Two uprights form the spine of a lobby robot, 400 pieces a year. They stand 160 mm apart between centres. Heights here start at the base plate's top face.

Each is held by M5 screws from below, 10 mm before and behind its centre, and carries the shoulder plate at 1,026 on the same pattern. A deck braces it at 153. Three crossbars meet its inner face at 350, 670 and 940, with M5 screws 10 mm either side of centre. The screen's carrier, 7.5 kg with the screen, and an electronics tray each rest on a 6 mm pin at 867, also 10 mm either side.

Cable guides, brackets and a power board fix on at heights that fitters will adjust. The robot tips before a push at 1,066 exceeds 90 N, so that is the pair's worst load.

Brackets at adjustable heights call for slots, so I saw the column from 20 × 40 mm slotted 6063-T6 profile, 1,026 mm long. Its cores are tapped M5, 17 mm deep at both ends, which makes the end joints without added brackets.

The 40 mm side runs fore and aft. Above the deck the lever is 1,066 − 153 = 913 mm, so each column bends with 45 N × 0.913 m = 41 N m. With a section modulus of about 2,500 mm³ that is 16 MPa, and the top moves about 3 mm.

Crossbar screws pass right through 5.5 mm holes from the outer face. Two holes at 867 are reamed to 5.97 mm, so the 6 mm pins press in. They carry the screen and tray while the fitter tightens the slot screws, and afterwards neither can creep down the slot.

The part in FreeCAD (millimetres):

```python
"""Column."""

import math
import FreeCAD as App
import Part
from FreeCAD import Vector

CLEAR = {3: 3.4, 4: 4.5, 5: 5.5, 6: 6.6}  # ISO 273 medium
DOWEL_GRIP = 0.03  # a dowel's hole is reamed so much under its size
PLATE_Z = 65
PLATE_T = 5
PLATE_TOP = PLATE_Z + PLATE_T
LEAN = 3
PROFILE = (20, 40)
SLOT_Y = 10
CORE_D = 4.2
TOP_PLATE_Z = 1096
COLUMN_L = TOP_PLATE_Z - PLATE_TOP
CROSSBAR_Z = (420, 740, 1010)
TAB_Z = (965, 585)
TAB_W = 50
REST_D = 6


def polygon(points):
    corners = [Vector(x, y, 0) for x, y in points]
    return Part.Face(Part.makePolygon(corners + corners[:1]))


def profile_section():
    """20 x 40 aluminium profile with six slots of 6."""
    half = [(3.1, 1), (3.1, -1.8), (5.5, -1.8), (5.5, -3.4), (2.7, -6.2)]
    slots = [(x, y, turn) for y, end in ((SLOT_Y, 0), (-SLOT_Y, 180)) for x, y, turn in ((PROFILE[0] / 2, y, -90), (-PROFILE[0] / 2, y, 90), (0, 2 * y, end))]
    void = [(8, 2.7), (6.6, 2.7), (2.7, 6.4)]
    r = 1.5
    x, y = PROFILE[0] / 2 - r, PROFILE[1] / 2 - r
    outline = polygon([(-x, -y), (x, -y), (x, y), (-x, y)]).makeOffset2D(r)
    cuts = []
    for x, y, turn in slots:
        slot = polygon([(-px, py) for px, py in half] + half[::-1])
        slot.Placement = App.Placement(Vector(x, y, 0), App.Rotation(Vector(0, 0, 1), turn))
        cuts.append(slot)
    cuts.append(polygon(void + [(-x, y) for x, y in void[::-1]] + [(-x, -y) for x, y in void] + [(x, -y) for x, y in void[::-1]]))
    for y in (SLOT_Y, -SLOT_Y):
        core = Part.Circle(Vector(0, y, 0), Vector(0, 0, 1), CORE_D / 2)
        cuts.append(Part.Face(Part.Wire(core.toShape())))
    return outline.cut(cuts).Faces[0]


CORE_THREAD = 17


def profile_bar(length, *cross_holes):
    bar = profile_section().extrude(Vector(0, 0, length))
    holes = [Part.makeCylinder(2.5, CORE_THREAD, Vector(0, y, z)) for z in (0, length - CORE_THREAD) for y in (SLOT_Y, -SLOT_Y)]
    for points, d in cross_holes:
        for y, z in points:
            holes.append(Part.makeCylinder(d / 2, PROFILE[0], Vector(-PROFILE[0] / 2, y, z), Vector(1, 0, 0)))
    return bar.cut(holes)


CROSS_HOLES = [(y, z - PLATE_TOP) for z in CROSSBAR_Z for y in (SLOT_Y, -SLOT_Y)]
REST_HOLES = [(y, TAB_Z[0] - (TAB_W + REST_D) / 2 / math.cos(math.radians(LEAN)) - PLATE_TOP) for y in (SLOT_Y, -SLOT_Y)]

result = profile_bar(COLUMN_L, (CROSS_HOLES, CLEAR[5]), (REST_HOLES, REST_D - DOWEL_GRIP))
Part.show(result)
```
